Keeps dirt out of a clean gas valve's outlet on its way to the customer, and marks that end as the outlet. 8,000 a year.
- It holds on the outlet's hexagon nut: 19.05 across flats, corners turned to 21.5. The hexagon runs back 16.8 mm from the nut's mouth, and the fitting inside can stand 1.25 out of the mouth.
- It goes on and comes off by hand, without tools, and stays on in a bag.
- It must not scratch the nut or shed particles.
- It is thrown away after unpacking, so it must cost cents.

Soft LDPE grips by stretching and does not mark steel. At 8,000 a year a simple injection mould pays, and the shape is a plain cup that leaves it without slides.

The bore is 21.4 at the mouth, only 0.1 under the nut's corners, so the cap starts easily. The 0.5° draft that frees the core also narrows the bore to about 21.1 where the nut ends, so the grip grows as the cap is pushed home. The skirt is 0.8 thick at the mouth, where it must stretch, and thickens towards the closed end.

The round skirt touches the nut only at its six corners. Over each flat it leaves a gap of about 1 mm, through which dust can reach the outlet. The cap alone keeps out only coarse dirt. A hexagonal bore would close these gaps, but not the one at the nut's back, where its 9.1 bore runs loose on an 8.9 tube. So the dust is left to the bag: the valve is capped in the clean room, heat-sealed there into a clean bag, and marked to be opened only in a clean room.

A lip 26 across and 1.2 thick at the closed end gives the fingers an edge to pull. The mould parts under it, which keeps the parting line off the gripping skirt.

CAD program (build123d, mm):

```python
"""Shipping cap. Its skirt stretches over the corners of the outlet nut."""

from math import radians, tan
from build123d import *

EDGE = 0.3  # radius in the corner between bore and floor
COVER_L = 25
COVER_MOUTH_D = 23
COVER_END_D = 23.8
COVER_LIP_D, COVER_LIP = 26, 1.2
COVER_BORE, COVER_DRAFT = 21.4, 0.5  # open over the nut's flats: the sealed bag keeps out dust


def section(corners):
    """Half the section of a round piece, from corners (r, z) or (r, z, radius)."""
    with BuildSketch(Plane.XZ) as half:
        with BuildLine():
            Polyline(*[corner[:2] for corner in corners], close=True)
        make_face()
        for r, z, radius in (corner for corner in corners if len(corner) == 3):
            fillet(half.vertices().sort_by_distance((r, z, 0))[0], radius)
    return half.sketch


COVER_DEPTH = COVER_L - COVER_LIP
COVER_FLOOR_R = COVER_BORE / 2 - COVER_DEPTH * tan(radians(COVER_DRAFT))

with BuildPart() as cap:
    revolve(section([(COVER_BORE / 2, 0), (COVER_MOUTH_D / 2, 0), (COVER_END_D / 2, COVER_DEPTH),
                     (COVER_LIP_D / 2, COVER_DEPTH), (COVER_LIP_D / 2, COVER_L, COVER_LIP / 2), (0, COVER_L),
                     (0, COVER_DEPTH), (COVER_FLOOR_R, COVER_DEPTH, EDGE)]), Axis.Z)

result = cap.part
```
